Users should be able to tell the machine's name from across a car park. The name goes on a separate plate at the top of the robot's column, so that its colour can differ from the column's.

- Mounting face: upright painted aluminium sheet, 2 thick. Its flat part is 246.7 wide between two corner bends and 239 high, from the column's top edge down to a window.
- Room for one line of letters 40 high, with a margin of at least 10 above and below.
- No holes through the face, since drives and cables lie behind it.
- Washed with a pressure jet, sunlight, no load.
- 40 a year.

The plate is a plain rectangle of 2 mm 5052, 246 × 66. At 246 wide it uses nearly the whole front and still ends before the corner bends, so it lies flat and no edge lifts for the jet to catch. The height gives 40 mm letters a margin of 13 above and below.

It is glued on, which needs no holes. The same alloy as the sheet behind it means both grow alike in the sun and the glue isn't sheared. A laser cuts the blank with no tooling, and powder coating gives it its own colour. Its top edge sits level with the column's.

CAD program (CadQuery, mm):

```python
"""Name plate, drawn in its place on the robot: z is the height above the ground, with the column's top edge at 1525.
The plate faces -Y, and its back lies on the column's front at y = -37."""

import cadquery as cq

HOOD_HALF = 143
HOOD_FRONT = -37
HOOD_TOP = 1525
HOOD_T = 2
HOOD_BEVEL = 18
NAME_PLATE = 66

half = HOOD_HALF - HOOD_BEVEL - 2

result = (
    cq.Workplane("XY", origin=(0, HOOD_FRONT, HOOD_TOP))
    .box(2 * half, HOOD_T, NAME_PLATE, centered=(True, False, False))
    .translate((0, -HOOD_T, -NAME_PLATE))
)
```
